Plate holders on a pipetting machine stand clear of the deck, so that spilled liquid can flow beneath them. Each holder rests on two supports; design that support.

With the deck's floor as zero, the holder's underside is at 40. Deck and holder each have a locating hole of 10.1 diameter, 2 deep, on the support's axis. One M4 screw runs from the holder, down the axis, into a thread in the deck, and clamps everything.

When the machine presses on tips, a holder takes 1,000 N, shared equally by its two supports. The nearest raised edge on the deck is 19 from the axis. Expect water, buffers, ethanol and disinfectant. A machine has 38 supports, which makes 11,400 a year.

This is a spacer that also locates, so I turn it from 6061 bar with a spigot at each end. It is 16 in diameter and 40 between shoulders. The spigots are 10 in diameter and 1.8 long: 0.1 of play lets them drop in, and the 2 mm holes leave 0.2 beneath them, so the shoulders carry the load.

The shoulder's flat band runs from the 10.1 hole out to 15.4, about 106 mm². At 500 N that is 4.7 MPa, which aluminium carries easily. A 16 mm leg also stays 11 from the nearest raised edge.

A 4.5 bore passes the M4 screw from end to end and leaves 2.75 of wall in the spigots. It is drilled from both ends, which keeps each drill short. The leg is symmetrical and goes in either way up. Anodising protects it from liquids on the deck.

The model, in CadQuery:

```python
"""Nest leg."""

import cadquery as cq

DECK_Z = 270
NEST_Z = 310
SPIGOT_D = 10
LEG_D = 16
LEG_SPIGOT = 1.8
METRIC = {2: (0.4, 2.4, 4.4, 3.8, 1.5), 2.5: (0.45, 2.9, 5.5, 4.5, 2), 3: (0.5, 3.4, 6.5, 5.5, 2.5), 4: (0.7, 4.5, 8, 7, 3), 5: (0.8, 5.5, 9.5, 8.5, 4),
          6: (1, 6.6, 11, 10, 5), 8: (1.25, 9, 14, 13, 6), 10: (1.5, 11, 18, 16, 8)}


def turned(profile):
    """Revolves (radius, z) about Z."""
    return cq.Workplane("XZ").polyline(profile).close().revolve(360, (0, 0, 0), (0, 1, 0))


def spigot(d, outside):
    return [(d / 2 - 0.3, -LEG_SPIGOT), (d / 2, 0.3 - LEG_SPIGOT), (d / 2, 0), (outside / 2 - 0.3, 0), (outside / 2, 0.3)]


def leg_end():
    return [(METRIC[4][1] / 2, -LEG_SPIGOT), *spigot(SPIGOT_D, LEG_D)]


result = turned(leg_end() + [(r, NEST_Z - DECK_Z - z) for r, z in leg_end()[::-1]])
```
